Needed: the end nut that holds a thrust bearing on a car jack's lead screw. Datum is the face where the bearing sits; "forward" is through the bearing.

The bearing is a 51202: 15 mm bore, 32 mm outside, 12 mm high. Right in front of it is a rocking support with a 15.3 mm counterbore, 3 mm deep, and the bearing must stay centred on that. The screw's tip is M10 × 1 and ends 9.5 mm behind the datum. Its end has a cross slot, 3 mm wide and 4.5 mm deep.

The pull is 14.8 kN. At assembly the nut is run up to 0.4 mm of end float, wherever that falls, and must then stay put against about 0.5 N m of bearing drag either way. No chips near the bearing. Keep within 26 mm diameter; sheet metal swings close by. 200,000 a year.

I make one flanged nut do three jobs. The flange, 24 mm across and 6 mm thick, carries the bearing. Shear around the spigot's root is 14.8 kN / (π × 15 × 6) = 52 MPa.

The spigot is 14.98 mm, a close fit in the bearing, and runs 14 mm forward: 12 through the bearing and 2 into the counterbore, which centres the stack. It also lengthens the thread to 20 mm, so a soft steel can carry the pull.

Behind the flange is a round skirt, 3 mm long with a 1 mm wall. Once the float is set, punches press it into both ends of the screw's slot. Being round, it can be staked at any angle, and staking makes no chips.

That needs ductile metal: C10C, cold-formed like a nut. The bearing seat is turned and the bore tapped in one set-up, so they run true to each other.

The part in FreeCAD (millimetres):

```python
"""Collar. A flanged nut. Its spigot carries the bearing and enters the support. It is run up to the end float; its round skirt is then staked into both ends of the screw's slot, wherever that stands.

z runs forward from the support's rocking axis; the bearing's seat, the brief's datum, is at z = -13.5."""

import FreeCAD as App
import Part
from FreeCAD import Vector

TIP_D = 10
SUPPORT_BACK = -1.5
BEARING_H = 12
COLLAR_D = 24
COLLAR_T = 6
COLLAR_CHAMFER = 0.5
SPIGOT_D = 14.98
PILOT_L = 2
SKIRT_D = 12.2
SKIRT_BORE = 10.2
SKIRT_L = 3
STAKE_W = 3
COLLAR_AT = SUPPORT_BACK - BEARING_H


def collar_profile(bore):
    """Half section of the collar."""
    back, spigot, nose, edge = COLLAR_AT - COLLAR_T, SPIGOT_D / 2, SUPPORT_BACK + PILOT_L, COLLAR_CHAMFER
    skirt = [(SKIRT_BORE / 2, back), (SKIRT_BORE / 2, back - SKIRT_L), (SKIRT_D / 2, back - SKIRT_L), (SKIRT_D / 2, back)]
    return [(bore / 2, back), *skirt, (COLLAR_D / 2 - edge, back), (COLLAR_D / 2, back + edge), (COLLAR_D / 2, COLLAR_AT), (spigot, COLLAR_AT), (spigot, nose - edge), (spigot - edge, nose), (bore / 2, nose)]


def stakes(diameter):
    z = COLLAR_AT - COLLAR_T - SKIRT_L
    return [Part.makeCylinder(STAKE_W / 2, SKIRT_L, Vector(x, 0, z)) for x in (diameter / 2, -diameter / 2)]


points = [Vector(x, 0, z) for x, z in collar_profile(TIP_D)]
section = Part.Face(Part.makePolygon(points + points[:1]))
collar = section.revolve(Vector(0, 0, 0), Vector(0, 0, 1), 360)
collar = collar.fuse(stakes(SKIRT_BORE)).cut(stakes(SKIRT_D)).removeSplitter()

result = collar
Part.show(result)
```
